- Stops a turning sleeve at any angle inside the head of a ham stand, by pressing on it through the ring around it.
- Datum: the sleeve's surface where it is pressed, 41.6 mm from the head's axis; distances run outward.
- Ring: steel, from 0.4 to 7.9 mm, with an M6 x 1 thread right through.
- Finger paddle: a steel oval, 37 x 15 mm and 3 mm thick, standing on edge across the screw's axis. Its lower edge is 16 mm out, to clear the ring as it turns.
- Torque: up to 2 Nm from the fingers, giving about 2.3 kN at the tip.
- The sleeve must not be gouged. Half a turn frees it.
- Chromed look to match the ring; salt and fat.
- 1,500 a year.

The screw is turned from S355 bar. At 2 Nm its M6 core sees about 95 MPa in torsion and 130 in compression, well inside the 355 of this steel.

The tip is flat, with a 0.7 mm chamfer that also leads into the thread. A flat 4.6 mm across presses on the sleeve without digging in as a point would. The thread is 11 mm long, 3 mm more than the ring needs, so it never binds on its run-out.

Beyond the ring the screw widens by a cone from 6 to 10 mm, to carry the paddle. The head ends 21 mm out, with a slit 5 mm deep, so its bottom lies at the paddle's 16 mm. The slit is 3.1 mm wide for the 3 mm plate: 0.1 mm is what the silver braze needs, and the steel on each side is 3.45 mm thick at the top and 2.45 mm at the slit's bottom, in the cone. Screw and paddle are chromed after brazing, so the thread is cut slightly under size.

CAD program (OpenSCAD, mm):

```openscad
// Brake screw.

$fn = 96;

edge = 0.5; // chamfer of turned edges
brake_l = 13;
brake_head_d = 10;
brake_cone = 6;
brake_h = 21;
lead = 0.7;
slit_w = 3.1;
slit_depth = 5;
eps = 0.01;

module screw() {
    difference() {
        rotate_extrude()
            polygon([
                [0, 0],
                [3 - lead, 0],
                [3, lead],
                [3, brake_l],
                [brake_head_d / 2, brake_l + brake_cone],
                [brake_head_d / 2, brake_h - edge],
                [brake_head_d / 2 - edge, brake_h],
                [0, brake_h],
            ]);

        translate([-brake_head_d, -slit_w / 2, brake_h - slit_depth])
            cube([2 * brake_head_d, slit_w, slit_depth + eps]);
    }
}

screw();
```
